Dealers screw a wire feeder to this part on the bench, then slide both from behind onto an insulating shelf on a welding robot's arm. The shelf is 139 mm wide and 12 thick, with 13 M5 threads at mid-thickness in each long edge, 20 mm apart, the first 25 mm from its rear end. Measured from the shelf's rear right corner, the feeder's four feet stand 98 and 250 mm forward and 22 and 120 mm to the left; each has an M5 thread from below, and must bear 9 mm above the shelf's top for the wire to run in line. The feeder weighs 6 kg, and hard moves raise that to 240 N. A metal bracket on the earthed arm lies under the shelf, and the feeder is at welding voltage, so nothing may reach below the shelf. Other feeders need other positions along it. Yearly need: 400.

The feet must stand 9 mm clear of the shelf, and its threads are in the edges. That suggests a shallow channel turned upside down: 2 mm S235, laser cut, with two flanges folded down 140 mm apart inside. At 139 mm, the shelf's own width, the tray wouldn't slide on, since the powder coat takes some 0.15 mm of it. At 140 mm, 0.85 mm of play is left after coating; the side screws then draw the flanges onto the shelf.

The 2 mm top leaves 7 mm above the shelf. The feet's M5 screws go in from below, and their 5 mm heads pass over the shelf as the tray slides on.

Each flange ends 0.5 mm above the shelf's underside, which keeps it off the bracket. Its nine 5.5 mm holes are 20 mm apart like the shelf's threads, so the tray can be set in 20 mm steps. Five screws a side carry it.

One foot may take half the load, 120 N, 22.5 mm from a flange. Over 40 mm of length that bends the top to 120 × 22.5 / 27 = 100 MPa, under half of yield. The tray is tumbled and powder coated.

The model, in FreeCAD:

```python
"""Feeder tray, as it sits on the shelf: x is forward, y left, z up. The shelf's rear right corner is at x = -366, y = -134, and its underside at z = -112."""

import FreeCAD as App
import Part
from FreeCAD import Vector

M5_CLEAR = 5.5  # hole for an ISO 4762 screw


def grid(us, vs):
    return tuple((u, v) for u in us for v in vs)


SHELF_Y = (-134, 5)
SHELF_Z = -112
SHELF_T = 12
SHELF_EDGE_HOLES = [-341 + 20 * k for k in range(13)]
TRAY_X, TRAY_TOP, TRAY_T, TRAY_HOLES = (-289, -81), -91, 2, SHELF_EDGE_HOLES[4:]
TRAY_PLAY = 0.5  # between each flange and the shelf, before coating, so that the tray slides on
FEEDER_FEET = grid((-268, -116), (-112, -14))


def block(y0, y1, z0, z1, radius):
    """A box along the whole tray, with its two long top edges rounded."""
    length = TRAY_X[1] - TRAY_X[0]
    box = Part.makeBox(length, y1 - y0, z1 - z0, Vector(TRAY_X[0], y0, z0))
    edges = [e for e in box.Edges if e.BoundBox.XLength > length / 2 and e.CenterOfMass.z > (z0 + z1) / 2]
    return box.makeFillet(radius, edges)


(a, b), t, top, low = (SHELF_Y[0] - TRAY_PLAY, SHELF_Y[1] + TRAY_PLAY), TRAY_T, TRAY_TOP, SHELF_Z + 0.5
tray = block(a - t, b + t, low, top, 2 * t).cut(block(a, b, low, top - t, t))

holes = [Part.makeCylinder(M5_CLEAR / 2, b - a + 6, Vector(x, a - 3, SHELF_Z + SHELF_T / 2), Vector(0, 1, 0)) for x in TRAY_HOLES]
holes += [Part.makeCylinder(M5_CLEAR / 2, 4, Vector(x, y, top - 3)) for x, y in FEEDER_FEET]
tray = tray.cut(holes)

result = tray
Part.show(result)
```
